The piston of a plant mister needs its seal, to run without grease in water. Zero is the rod's lower end, z up. The rod's end is a stub 6.8 mm across up to z 3, where an 8.2 mm collar begins. The barrel's bore is 9.5 mm and parallel; at full stroke it continues to z -4. A return spring, 7.5 mm outside and 6.1 mm inside, pushes up on the seal at z -1.2, with 5.2 N at rest and 12 N after the 25.5 mm stroke. That spring alone must bring the piston back. At full stroke a fixed tube, 5.2 mm outside and 3.2 mm inside, meets the seal at z -6 and stops it. Water below reaches 0.3 MPa, proof 0.5 MPa; above is air. The seal should also guide the rod's end. Allow for 200,000 a year.

Low drag decides this piece, because only 5.2 N is left to lift it at the top. I use a moulded LDPE cup, which slides without grease, with a short, thin lip. The lip is 1.4 mm long, tapers from 0.5 to 0.3 mm, and is 9.8 mm across when free, 0.3 mm over the bore. Pressure below spreads it against the wall. I estimate 3 N of drag on the way up, still to be measured.

The heel above it is 9.38 mm across, leaving 0.12 mm of play to guide the rod. Its pocket fits the stub, and the spring keeps it there.

A 5.6 mm pilot centres the spring and reaches to z -6, where its closed end lands on the stop tube. It is hollow, to keep the walls near 1.2 mm. The mould parts at the lip's end face. Its line runs round the sealing edge itself, so the tool must close there without flash.

The model, in OpenSCAD:

```openscad
/*
Piston seal. A closed cup that needs no grease: its lip seals, its heel guides the plunger, and its pilot centres the spring.

Zero here is the spring's seat, 1.2 mm below the rod's lower end; z is up.
*/

$fn = 96;

DRAFT_ANGLE = 0.6;
DRAFT = tan(DRAFT_ANGLE);
EDGE = 0.4;  // lead-ins and broken edges
STUB_D = 6.8;
STUB_L = 3;
HEEL_D = 9.38;
PISTON_WEB = 1.2;
PILOT_D = 5.6;
PILOT_L = 4.8;
// short and thin, to drag lightly; drawn free, 0.3 over the bore
LIP_D = 9.8;
LIP_L = 1.4;
LIP_ROOT = 0.5;
LIP_TIP = 0.3;
eps = 0.01;

// Revolves [radius, height] points, closed to the axis at both ends, about Z.
module revolved(points) {
    ends = [[0, points[len(points) - 1][1]], [0, points[0][1]]];
    rotate_extrude()
        polygon(concat(points, ends));
}

// The two ends of a drafted round wall, d across at start, that narrows (-1) or widens (1) toward end.
function wall(d, start, end, way = -1) =
    [[d / 2, start], [d / 2 + way * DRAFT * abs(end - start), end]];

function reversed(ends) = [ends[1], ends[0]];

top = PISTON_WEB + STUB_L;
heel = HEEL_D / 2;
lip = LIP_D / 2;
pilot = PILOT_D / 2;

module piston() {
    revolved(concat(
        [[pilot - EDGE, -PILOT_L]],
        reversed(wall(PILOT_D, 0, 2 * EDGE - PILOT_L)),
        [
            [heel - LIP_ROOT, 0],
            [lip - LIP_TIP, -LIP_L],
            [lip, -LIP_L]
        ],
        wall(HEEL_D, 0, top)
    ));
}

module bore() {
    revolved(concat(
        reversed(wall(STUB_D, PISTON_WEB, top + eps, 1)),
        wall(PILOT_D - 2 * PISTON_WEB, PISTON_WEB, PISTON_WEB - PILOT_L)
    ));
}

difference() {
    piston();
    bore();
}
```
